- The job is to enclose a 70 cc twin-cylinder petrol engine at the tail of a drone's pod and guide its cooling air.
- Datum: centre line, y aft, z above the floor. The pod ends at y = 525: belly at z = 288, top at 554, half width 103 mm at the belly and 122 at z = 510.
- The pod's last frame offers four M3 threads at x = ±60, z = 303 and 540.
- The cylinders lie across at z = 495; their plug caps reach x = ±140 near y = 572.
- A generator of 70 mm diameter passes out at the rear on the engine's axis, z = 495. The propeller's hub starts at y = 628.
- Silencers blow aft at x = ±62, z = 370.
- Two sheet baffles stand across at y = 560, each held at x = ±44, at z = 544 and 299. In line with the frame's threads, at x = ±60, they have notches 14.6 mm wide: the upper one from its top edge down to z = 532.7, the lower one from its bottom edge up to z = 310.3.
- Hot air must leave aft; fuel and oil must drain.
- It comes off for engine work. 100 a year.

Bulges, screw bosses and large rear openings in one shell would need a split mould. At 100 a year I print it in PA12 with a 1.8 mm wall; the open front and rear let the powder out.

The body continues the pod's section and ends at y = 615, ahead of the propeller's hub. At the cylinders, cheeks swell to 157 mm each side. They clear the plug caps by about 11 mm, and their open front edges stand outside the pod, so they also take in air.

The rear wall has a 78 mm hole round the generator, 4 mm clear all round. Two openings of 84 x 66 mm and one of 172 x 95 mm let out air and exhaust.

Four bosses meet the frame's threads, and 8 mm ways behind them let a key reach the screws from the rear. Four small blocks with 1.8 mm pilot holes hold the baffles. A 6 mm hole in the belly drains the shell. Nylon needs a heat barrier beside the cylinders and silencers.

CAD program (CadQuery, mm):

```python
"""Cowl."""

import cadquery as cq

BOND = 0.1  # gap between the pod's end and the cowl, which is screwed on
COWL_Y = 525
TAIL_WALL_Y = 615
BELLY_Z, DECK_Z, CHINE_R = 288, 554, 34
POD_REAR = (103, 122)
DRAIN_D = 6
COVER_HOLE = 3.6


def block(x0, x1, y0, y1, z0, z1):
    size = (abs(x1 - x0), abs(y1 - y0), abs(z1 - z0))
    return cq.Workplane().box(*size, centered=False).translate((min(x0, x1), min(y0, y1), min(z0, z1)))


def rod(d, start, length):
    return cq.Workplane("XZ", origin=start).circle(d / 2).extrude(-length)


ENGINE_Z = 495
COWL_SCREWS = [(-60, 540), (60, 540), (-60, 303), (60, 303)]


def window(half, z0, z1, radius=14, x=0):
    return (
        cq.Workplane("XZ", origin=(x, TAIL_WALL_Y + 1, (z0 + z1) / 2))
        .rect(2 * half, z1 - z0)
        .extrude(8)
        .edges("|Y")
        .fillet(radius)
    )


COWL_WALL, CHEEK_X, CHEEK_Z = 1.8, 157, (449, 541)
GENERATOR_D = 70
BAFFLE_Y = 560
BAFFLE_T = 0.6
BAFFLE_SCREWS = {side: [(x, z) for x in (-44, 44)] for side, z in ((1, 544), (-1, 299))}


def outline(y, points):
    return cq.Wire.makePolygon([cq.Vector(x, y, z) for x, z in points], close=True)


def cowl_ring(y, shrink, radius, depth):
    low, high = (w - shrink - depth for w in POD_REAR)
    bottom, top = BELLY_Z + shrink + depth, DECK_Z - shrink / 2 - depth
    middle = (BELLY_Z + DECK_Z) / 2
    ring = outline(y, [(-low, bottom), (low, bottom), (high + 4, top), (-high - 4, top)])
    ring = ring.fillet2D(CHINE_R - depth, [v for v in ring.Vertices() if v.Center().z < middle])
    return ring.fillet2D(radius - depth, [v for v in ring.Vertices() if abs(v.Center().z - top) < 1e-3])


def cowl_body(depth):
    def cheek(y, x, shrink):
        half = x - depth
        bottom, top = CHEEK_Z[0] + shrink + depth, CHEEK_Z[1] - shrink - depth
        ring = outline(y, [(-half, bottom), (half, bottom), (half, top), (-half, top)])
        return ring.fillet2D(30 - shrink - depth, ring.Vertices())

    front, rear = COWL_Y + BOND - depth, TAIL_WALL_Y - depth
    middle = (front + rear) / 2
    shell = cq.Solid.makeLoft([cowl_ring(*row, depth) for row in ((front, 0, 48), (middle, 2, 48), (rear, 9, 46))])
    cheeks = cq.Solid.makeLoft([
        cheek(front + 1 - depth, CHEEK_X, 0),
        cheek(middle, CHEEK_X - 1, 0.5),
        cheek(rear - 4, CHEEK_X - 10, 6),
    ])
    return cq.Workplane(obj=shell).union(cq.Workplane(obj=cheeks))


cowl = cowl_body(0).cut(cowl_body(COWL_WALL))

for x, z in COWL_SCREWS:
    inner = z - 7 * (1 if z > 400 else -1)
    cowl = (
        cowl.union(block(x - 7, x + 7, COWL_Y + BOND, COWL_Y + BOND + 4, inner, DECK_Z - 1 if z > 400 else BELLY_Z + 1))
        .union(block(x - 7, x + 7, BAFFLE_Y - 2, BAFFLE_Y + 3, inner, DECK_Z - 2 if z > 400 else BELLY_Z + 2.2))  # it fills the baffle's notch
        .cut(rod(COVER_HOLE, (x, COWL_Y, z), 6))
        .cut(rod(8, (x, COWL_Y + 6, z), 100))
    )

for side, screws in BAFFLE_SCREWS.items():
    for x, z in screws:
        cowl = cowl.union(
            block(x - 4, x + 4, BAFFLE_Y + BAFFLE_T, BAFFLE_Y + 8, z - 4 * side, DECK_Z - 2 if side > 0 else BELLY_Z + 2.6)
        ).cut(rod(1.8, (x, BAFFLE_Y, z), 9))

# the generator, the silencers and the cooling air pass out
cowl = cowl.cut(rod(GENERATOR_D + 8, (0, TAIL_WALL_Y - 7, ENGINE_Z), 8))
for k in (-1, 1):
    cowl = cowl.cut(window(42, 462, 528, 14, k * 86))
cowl = cowl.cut(window(86, 335, 430, 20))

drain = cq.Workplane(origin=(0, COWL_Y + 15, BELLY_Z - 1)).circle(DRAIN_D / 2).extrude(9)
cowl = cowl.cut(drain)

result = cowl
```
